- Closes the place where a motor's shaft leaves a sealed housing, 4 m under water (0.4 bar).
- All heights are from the motor's face, outward.
- Housing socket: 43 mm bore from its floor at 3 mm to its rim at 13 mm. It opens at 20 degrees over the last 2 mm. Four 3.2 mm pilots for 4 mm screws lie on a 57 mm circle.
- Shaft: a ground 10 mm track up to 36.8 mm. A rotating hub starts at 40 mm.
- Two bought shaft seals, 10 x 22 x 7 mm, run on that track.
- On two of the three shafts, a 15 x 24 x 5 mm ball bearing sits at 16 to 21 mm. It carries 210 N radially, 340 N at the motor's peak torque, and must not come out. (The hub there is a gear. Its tooth force, 82 N and at the peak 131 N, acts 47.5 mm from the motor's face, where the motor's own bearing is taken to lie.)
- Beyond the screws, the cap passes an opening 30 mm wide.
- One design for all positions: 180,000 a year.

The seals and the bearing must share one axis, closer than a moulding holds it. So I mould the cap in glass-filled polypropylene with stock in those seats, and then bore them in line: 24.02 mm for the bearing and 21.98 mm for the seals. A small shoulder between the seats keeps the bearing in, with 0.3 mm of play. A lip at the outer end stops the seals, and the 29 mm snout ends at 38.5 mm, 1.5 mm short of the hub.

Towards the housing, a 39 mm spigot carries a 2.5 mm O-ring, squeezed by about 0.48 mm, or 19 per cent. Its end slopes at 20 degrees so that the ring slips on uncut. Behind the ring, a 42.9 mm pilot centres the cap. The water's 57 N presses the cap onto the rim. The bearing's 340 N acts at most 12 mm from where the pilot takes it, and tips the cap with 4.1 N m: about 50 N on each of two screws, 40 mm from the other two. So a 2.5 mm flange with four screws is enough.

The model, in FreeCAD:

```python
"""Seal cap. Two seals are pressed in, with grease between them. On a drive it then slips over the bearing, and its shoulder keeps the shaft in."""

import math
import FreeCAD as App
import Part
from FreeCAD import Vector

WALL, DRAFT = 2.5, 0.7  # usual wall and draft of the mouldings
CLEAR = 4.4
BLOCK_WALL = 3
SOCKET_D, SOCKET_END, CAP_PCD, CAP_END = 43, 13, 57, 38.5
LEAD_ANGLE = 20
LEAD_R = 0.3
SPIGOT_LEAD = 1
SNOUT_D = 29
SHOULDER = 22.3
DRIVE_COLLAR = (18, 8, 16)
BEARING_D = 24
BEARING_W = 5
BEARING_STOP = DRIVE_COLLAR[2] + BEARING_W + 0.3
SEAL_D = 22
SEAL_SEAT = 21.98
SEAL_W = 7


def lean(depth, draft=DRAFT):
    return depth * math.tan(math.radians(draft))


def polar(r, angle):
    return r * math.cos(math.radians(angle)), r * math.sin(math.radians(angle))


def outline(half, radius, z):
    """A closed wire round a square with rounded corners, at height z."""
    arcs = []
    for k in range(4):
        centre = Vector(*polar((half - radius) * math.sqrt(2), 45 + 90 * k), z)
        arcs.append([centre + Vector(*polar(radius, 90 * k + a), 0) for a in (0, 45, 90)])
    edges = []
    for arc, after in zip(arcs, arcs[1:] + arcs[:1]):
        edges.append(Part.Arc(*arc).toShape())
        edges.append(Part.LineSegment(arc[2], after[0]).toShape())
    return Part.Wire(edges)


def turned(profile):
    """A profile of (radius, height) revolved about Z."""
    points = [Vector(x, 0, z) for x, z in profile]
    section = Part.Face(Part.makePolygon(points + points[:1]))
    return section.revolve(Vector(0, 0, 0), Vector(0, 0, 1), 360)


def bolts(circle):
    return [polar(circle / 2, 45 + 90 * k) for k in range(4)]


r, seat, flange = BEARING_D / 2 + 0.01, SHOULDER + 2 * SEAL_W, SOCKET_END + WALL
spigot, tip, step = SOCKET_D / 2 - 2, BLOCK_WALL + 0.2, BLOCK_WALL + 3.4

inset = lean(WALL)
plate = Part.makeLoft([outline(25, 5, SOCKET_END), outline(25 - inset, 5 - inset, flange)], True, True)

ring_seat = [(SOCKET_D / 2 - 0.15, step), (spigot, step), (spigot, tip + SPIGOT_LEAD), (spigot - lean(SPIGOT_LEAD, LEAD_ANGLE), tip)]
ring = turned([(0, SOCKET_END), (SOCKET_D / 2 - 0.05, SOCKET_END), *ring_seat, (17.7, tip), (17.6, SOCKET_END - 0.01), (0, SOCKET_END - 0.01)])
rounded = [ring_seat[0], ring_seat[2], ring_seat[3]]
ring = ring.makeFillet(LEAD_R, [
    e for e in ring.Edges
    if isinstance(e.Curve, Part.Circle)
    and any(abs(e.Curve.Radius - x) < 1e-3 and abs(e.Curve.Center.z - z) < 1e-3 for x, z in rounded)
])

snout_r = SNOUT_D / 2 - lean(CAP_END - flange)
snout = turned([(0, flange), (SNOUT_D / 2, flange), (snout_r, CAP_END - 0.8), (snout_r - 0.8, CAP_END), (0, CAP_END)])

bore = turned([(0, BLOCK_WALL), (r + 0.6, BLOCK_WALL), (r + 0.6, SOCKET_END), (r, SOCKET_END + 1), (r, BEARING_STOP), (SEAL_D / 2 + 0.25, BEARING_STOP), (SEAL_SEAT / 2, SHOULDER), (SEAL_SEAT / 2, seat), (7.5, seat), (7.5, CAP_END), (0, CAP_END)])

cap = plate.fuse(ring).fuse(snout).removeSplitter()
cap = cap.cut(bore)
for x, y in bolts(CAP_PCD):
    cap = cap.cut(Part.makeCylinder(CLEAR / 2, WALL, Vector(x, y, SOCKET_END)))

result = cap.removeSplitter()
Part.show(result)
```
